- Supplies the closing force of a holding brake when the power is off.
- It lies between two flat steel faces 3.1 mm apart: the floor of a cup (bore 23 mm, outside 41 mm) and a flange of 39 mm diameter. It is glued to both, with 0.05 mm a side.
- A round brass bush, 22.98 mm outside, runs through its middle on the shaft axis.
- Two coil leads, about 1 mm thick, pass its outside at 18.4 mm radius.
- Flux needed at the friction faces: 0.28 mWb. A 1.5 mm air gap beside the magnet takes a further share.
- Temperature up to 130 °C beside the release coil, whose field opposes the magnet.
- 10,000 a year.

A ring magnetised along its axis fits between the two flat faces without extra pole pieces. The outside is 35 mm, which stays about 0.4 mm clear of the leads. The 23.3 mm bore passes over the bush with 0.3 mm of play, so a brittle part is never forced on.

The face is then π/4 × (35² − 23.3²) = 536 mm². At a remanence near 1.25 T the most it can give is 0.67 mWb, over twice the 0.28 mWb needed. The rest covers the air gap beside it and the magnet's own loss.

NdFeB gives this in 3 mm of thickness; a ferrite ring, at about 0.4 T, would give 0.21 mWb at best. The grade is N40SH, rated for 150 °C, because heat and an opposing field act together. The ring is pressed, sintered and ground on both faces, so that the glue lines stay even.

CAD program (CadQuery, mm):

```python
"""Brake magnet."""

import cadquery as cq

INNER_POLE_D = 20
BYPASS = 1.5
BRAKE_MAGNET_D = 35
BRAKE_MAGNET_T = 3
BRAKE_PLAY = 0.3
FLOOR_BORE = INNER_POLE_D + 2 * BYPASS

bore = FLOOR_BORE + BRAKE_PLAY
d = BRAKE_MAGNET_D

result = cq.Workplane("XY").circle(d / 2).circle(bore / 2).extrude(BRAKE_MAGNET_T)
```
